Two hand valves on a heated gas block have plain aluminium knobs that get too warm to hold. Design a cover that gives the fingers a hold and passes 1 N m to the knob. Measured from the knob's inner end, the knob is 30 mm across and 29 mm long. A screw fitted last, from the side, leaves its 7 mm head standing out to 17.7 mm from the axis, centred 5.5 mm from that end. The cover turns and moves 3 mm lengthwise in a 42 mm hole in a guard. The block runs at up to 80 °C, and we need 40 covers a year.

Forty a year do not justify a mould, so the cover is printed in PA12 powder. The plastic stands the warmth and conducts several hundred times less than aluminium, so little heat flows into the fingers during a turn.

It is a closed cap, 40 mm across, which leaves 1 mm all round in the guard's hole. The bore is 30.2 mm for a slip fit over the knob, and a 4 mm crown covers its end.

The screw's head does the driving. It stands in a 7.2 mm cross hole, which keys the cover in turning and keeps it from pulling off. At 1 N m the head presses with about 60 N on 18 mm², or 3.4 MPa. It ends 2.3 mm below the surface, so no finger meets it.

Six flutes, 2 mm deep, give the hold. They leave 2.9 mm of wall, and the cross hole lies on a ridge between two of them.

CAD program (CadQuery, mm):

```python
"""Knob grip. Keeps the hand off the warm knob, and stays under 50 C. The stop screw's head stands in its cross hole and keys it."""

import cadquery as cq

CAP_HEAD = {3: 5.5, 4: 7, 6: 10}  # ISO 4762
KNOB_D, KNOB_H, KNOB_EDGE = 30, 29, 1
GRIP_D, GRIP_CROWN, GRIP_PLAY = 40, 4, 0.2
FLUTES, FLUTE_R, FLUTE_DEPTH = 6, 8, 2
STOP_SCREW = 4
STOP_Z = 5.5


def grip_prism(height):
    flutes = (
        cq.Workplane("XY")
        .polarArray(GRIP_D / 2 - FLUTE_DEPTH + FLUTE_R, 0, 360, FLUTES)
        .circle(FLUTE_R)
        .extrude(height)
    )
    return (
        cq.Workplane("XY")
        .circle(GRIP_D / 2)
        .extrude(height)
        .cut(flutes)
        .edges("|Z")
        .fillet(FLUTE_DEPTH)
    )


def fluted(height):
    blank = (
        cq.Workplane("XY")
        .circle(GRIP_D / 2)
        .extrude(height)
        .edges("%CIRCLE")
        .chamfer(KNOB_EDGE)
    )
    return blank.intersect(grip_prism(height))


bore = cq.Workplane("XY").circle((KNOB_D + GRIP_PLAY) / 2).extrude(KNOB_H)
cross_hole = (
    cq.Workplane("XZ")
    .center(0, STOP_Z)
    .circle((CAP_HEAD[STOP_SCREW] + GRIP_PLAY) / 2)
    .extrude(GRIP_D)
)

result = fluted(KNOB_H + GRIP_CROWN).cut(bore).cut(cross_hole)
```
